Please design the screw that draws a clamping wedge into a face mill's body and pushes it out again. Depths run inward from the wedge's outer datum plane. The wedge has an M6 × 1 left-hand thread from 0 to 9.3 mm. After a 2 mm gap, the body has an M6 × 1 right-hand thread from 11.3 to 22.3 mm, drilled 2 mm deeper. The wedge can't turn. With a thin insert it must be able to go 2 mm further in, which is 1 mm along the screw.

Hot chips sweep across the outer end, so nothing may stand outside the datum. A setter works it from that end with a hand key and 5 N m, which gives 4.7 kN of pull. It is undone for every change of edge. Yearly need: 3,000.

Opposite threads on one shank move the wedge 2 mm a turn, both ways. I turn the screw from 42CrMo4 bar, cutting both threads in one chucking so that they share an axis, then harden it to about 46 HRC and phosphate it.

It is 16 mm long and sits 1.3 mm below the datum. The left-hand thread takes 7 mm and the right-hand one 7 mm, of which 6 mm is in the body. Between them a neck 4.6 mm across and 2 mm long gives the threading tool its run-out, and lets the wedge advance the extra 1 mm before it meets the other thread. With the wedge that far in, the screw still sits 1.3 − 1 = 0.3 mm below the datum. A 17 mm screw, with 8 mm of left-hand thread, would start only 0.3 mm below and then stand 1 − 0.3 = 0.7 mm outside, among the chips.

The neck sees 4,700 / 16.6 = 283 MPa of tension. A 3 mm hexagon socket, 4.5 mm deep, leaves a ring of 9.8 mm² inside the thread. That would see 480 MPa under the whole pull, plus the key's shear, hence the hardening. The pilot hole runs 1 mm deeper than the socket to hold the broach's chips.

CAD program (CadQuery, mm):

```python
"""Wedge screw. Z = 0 is its outer end, 1.3 mm below the wedge's datum (0.3 mm with a thin insert); it runs inward along -Z."""

from math import cos, radians, tan
import cadquery as cq

SCREW_D = 6
SCREW_L, SCREW_LEFT_L, NECK_D, NECK_L, SCREW_CHAMFER = 16, 7, 4.6, 2, 0.7
SOCKET_AF, SOCKET_PLAY, SOCKET_DEPTH, PILOT_D, PILOT_DEPTH = 3, 0.05, 4.5, 3.1, 5.5
DRILL_POINT = 140


def drill_tip(d):
    return d / 2 / tan(radians(DRILL_POINT / 2))


r, neck, c, right = SCREW_D / 2, NECK_D / 2, SCREW_CHAMFER, -SCREW_LEFT_L - NECK_L
screw = (
    cq.Workplane("XZ")
    .polyline([
        (0, -SCREW_L), (r - c, -SCREW_L), (r, c - SCREW_L), (r, right - c), (neck, right),
        (neck, -SCREW_LEFT_L), (r, c - SCREW_LEFT_L), (r, -c), (r - c, 0),
        # Pilot hole and chip room for the broach
        (PILOT_D / 2, 0), (PILOT_D / 2, -PILOT_DEPTH), (0, -PILOT_DEPTH - drill_tip(PILOT_D)),
    ])
    .close()
    .revolve(360, (0, 0), (0, 1))
)
socket = (
    cq.Workplane("XY")
    .polygon(6, (SOCKET_AF + SOCKET_PLAY) / cos(radians(30)))
    .extrude(-SOCKET_DEPTH)
)

result = screw.cut(socket)
```
